- Joins two lengths of an inflatable boat's collar from the inside, where they butt at a mitred seam, and makes the seam airtight.
- Both lengths: 480 mm outside diameter, 1.2 mm coated fabric.
- Their axes meet at 8.8°, shared equally by the two mitres.
- Highest pressure 0.3 bar, set by relief valves.
- It is glued in while the collar is still open at one end.
- Warm, damp air inside; sun heats the collar.
- 20 a year. No press tools.

Along the collar, pressure pulls the seam apart with p × r / 2 = 0.03 × 240 / 2 = 3.6 N/mm. A tape 80 mm wide laps 40 mm onto each length, so the glue carries 3.6 / 40 = 0.09 MPa in shear.

I use the same 1.2 mm coated fabric as the collar, so both stretch alike and take the same adhesive. The tape lies against the inner wall, at 238.8 mm radius, where pressure pushes it onto the joint.

A flat strip would pucker at the bend. This one is stretched over a form of the seam, two short cylinders meeting at 8.8°, and keeps that shape. It is symmetrical about the seam, so one form and one piece serve both sides of the boat.

A strip has two ends, and if they only butt, air gets between them to the seam. So the strip is 1,540 mm long, 40 mm more than the 1,500 mm round the wall, and its last end is glued over its first. The lap lies on the outside of the bend, in the same place on both sides of the boat. The first end is skived thin and the step beside it filled with adhesive, so that no channel is left under the lap. The model shows two full thicknesses there, without the skive.

The model, in CadQuery:

```python
"""Cheek tape."""

import math
import cadquery as cq


def tan(degrees):
    return math.tan(math.radians(degrees))


TUBE_R = 240
FABRIC = 1.2
COLLAR_PLAN = [(805, -300), (805, 1400), (705, 2450), (505, 3250), (330, 3700), (185, 3950)]  # seams on the centre line
STERN_Z, WAIST_Z, SHEER = 762, 828, 6.4  # heights of the first two seams, and the rise ahead of them
NODES = [cq.Vector(x, y, WAIST_Z + (y - COLLAR_PLAN[1][1]) * tan(SHEER) if k else STERN_Z) for k, (x, y) in enumerate(COLLAR_PLAN)]
NODES += [cq.Vector(-p.x, p.y, p.z) for p in NODES[::-1]]
TAPE_WIDE = 80
TAPE_LAP = 40  # the strip's last end lies so far over its first


def heading(k):
    k = min(max(k, 0), len(NODES) - 2)
    return (NODES[k + 1] - NODES[k]).normalized()


def seam_form(k, wide, outside, inside):
    """A short mitred length about a seam."""
    mitre = math.degrees(heading(k).getAngle(heading(k - 1))) / 2
    half = cq.Workplane("XY").box(4 * TUBE_R, 4 * TUBE_R, wide / 2, centered=(True, True, False))
    return (
        cq.Workplane("XY")
        .workplane(offset=-TUBE_R)
        .circle(outside)
        .circle(inside)
        .extrude(2 * TUBE_R)
        .rotate((0, 0, 0), (0, 1, 0), mitre)
        .intersect(half)
        .mirror("XY", union=True)
    )


k = 4

# cut down to the lap, on the outside of the bend
lap = seam_form(k, TAPE_WIDE, TUBE_R - 2 * FABRIC, TUBE_R - 3 * FABRIC).intersect(
    cq.Workplane("XY").box(2 * TUBE_R, TAPE_LAP, 2 * TAPE_WIDE).translate((-TUBE_R, 0, 0))
)
tape = seam_form(k, TAPE_WIDE, TUBE_R - FABRIC, TUBE_R - 2 * FABRIC).union(lap)

result = tape
```
